- Carries 63 A from a busbar to a welded supply lead, in an insulated channel 12 mm wide. Datum: z from the middle of the contact; y rearward from the channel's floor, on which the strip lies.
- Bar: face at y 2.4, upper edge at z 6, at least 12 mm wide. A window in the floor lets the contact through from z -10 to 10.
- A coil spring, 8 mm across, pushes behind the contact with 54 N. Before the bar arrives, the contact must stand 0.8 mm beyond the bar's face.
- Locating peg: 2.7 mm, at z 14.5. A rib holds the strip down at z 21, where it rocks.
- A rib at z -16 limits the tail's lift.
- Lead: 10 mm² copper, coming from a clamp at y -18, z 33.
- Fault peak: 15 kA.
- 30,000 a year; up to 55 °C ambient.

A separate spring gives the force, so the strip can be rigid and simply conduct. I take copper ETP, 10 x 2.5 mm: 63 / 25 = 2.5 A/mm² at full width, and 3.6 beside the 3 mm peg hole.

Two 38 degree ramps lift the contact 3.2 mm out of the channel. It is 10.2 mm long between its bend lines and fits on a 12 mm bar. At rest it is tilted by 0.8 / 21, about 2 degrees. When the bar presses it in, it rocks by that angle and lies flat.

A 2 mm slit runs from the tail to the peg hole and makes two fingers, which carry 3.2 A/mm². They share a fault current, which halves the force that lifts the contact: an estimated 33 N at 15 kA, below the spring's 54 N.

The upper end bends forward by 48 degrees into an 8 mm tab that meets the lead. Stamping suits the flat stock, with an inner bend radius of 2 mm. The strip is tinned, except on the weld tab.

The part in CadQuery (millimetres):

```python
"""Contact strip L1. z 0 is the middle of the contact; y 0 lies 22.5 mm in front of the channel's floor.

FIRST_BAR, ROCK_Z and TAB_Z are heights in the housing, where the middle of this contact is at 160.5.
"""

import cadquery as cq
from math import cos, radians, sin, tan

WALL = 2
DEPTH = 53
BACK = 24.5
FLOOR = BACK - WALL
BAR_PITCH = 60
FIRST_BAR = 166.5
LANE = 14
POLES = [((k - 1) * LANE, FIRST_BAR - k * BAR_PITCH) for k in range(3)]  # x, and the bar's upper edge
BAR_PLAY = 0.4
STRIP_W, STRIP_T, BEND_R, CORNER = 10, 2.5, 2, 1
CONTACT_DROP = 6
CONTACT_HALF = 5.1
PROUD = 1.2
RAMP = 38
SLIT_W = 2  # parts each contact into two fingers, which halves the force that a fault current lifts it with
CONTACTS = [(x, 0, z - CONTACT_DROP) for x, z in POLES]
PEG_Z, PEG_D, TAIL_Z = 14.5, 3, -17  # from the middle of the contact
ROCK_Z, TAB_Z, TAB_ANGLE, TAB_LENGTH = 181.5, 183, 48, 8  # a strip rocks about the root of its weld tab
TILTS = [(PROUD - BAR_PLAY) / (ROCK_Z - z) for _, _, z in CONTACTS]  # slope of each contact at rest; it lies flat on its bar


def strip_line(pole):
    """Corners (y, z) of a contact strip's middle line: tail, contact, riser, weld tab."""
    y, step, top = FLOOR - STRIP_T / 2, WALL + PROUD, TAB_Z - POLES[pole][1] + CONTACT_DROP
    foot, lean = CONTACT_HALF + step / tan(radians(RAMP)), CONTACT_HALF * TILTS[pole]
    return [(y, TAIL_Z), (y, -foot), (y + step + lean, -CONTACT_HALF), (y + step - lean, CONTACT_HALF), (y, foot), (y, top),
            (y - TAB_LENGTH * sin(radians(TAB_ANGLE)), top + TAB_LENGTH * cos(radians(TAB_ANGLE)))]


def strip_side(line, distance):
    """Corners (y, z) of the line moved sideways by the distance, toward +y where it runs up."""
    points = [cq.Vector(y, z, 0) for y, z in line]
    ways = [(b - a).normalized() for a, b in zip(points, points[1:])]
    normals = [cq.Vector(way.y, -way.x, 0) for way in ways]
    side = []
    for point, before, after in zip(points, normals[:1] + normals, normals + normals[-1:]):
        mitre = before + after
        moved = point + mitre * (2 * distance / mitre.dot(mitre))
        side.append((moved.x, moved.y))
    return side


def edges_at(body, places):
    """The edges of the body with their middles at the places."""
    return body.newObject([body.edges(cq.selectors.NearestToPointSelector(place)).val() for place in places])


pole = 0

corners = strip_line(pole)
front = strip_side(corners, STRIP_T / 2)
rear = strip_side(corners, -STRIP_T / 2)
inner = [front[1], rear[2], rear[3], front[4], rear[5]]
outer = [rear[1], front[2], front[3], rear[4], front[5]]

strip = cq.Workplane("YZ").polyline(front + rear[::-1]).close().extrude(STRIP_W / 2, both=True)
strip = edges_at(strip, [(0, y, z) for y, z in inner]).fillet(BEND_R)
strip = edges_at(strip, [(0, y, z) for y, z in outer]).fillet(BEND_R + STRIP_T)
strip = edges_at(strip, [(x, *corners[k]) for k in (0, -1) for x in (-STRIP_W / 2, STRIP_W / 2)]).chamfer(CORNER)

peg_hole = cq.Workplane("XZ", origin=(0, FLOOR, PEG_Z)).circle(PEG_D / 2).extrude(STRIP_T)
slit = (
    cq.Workplane("XY", origin=(0, 0, TAIL_Z - 1))
    .box(SLIT_W, DEPTH, PEG_Z - TAIL_Z + 1, centered=(True, False, False))
)

result = strip.cut(peg_hole).cut(slit)
```
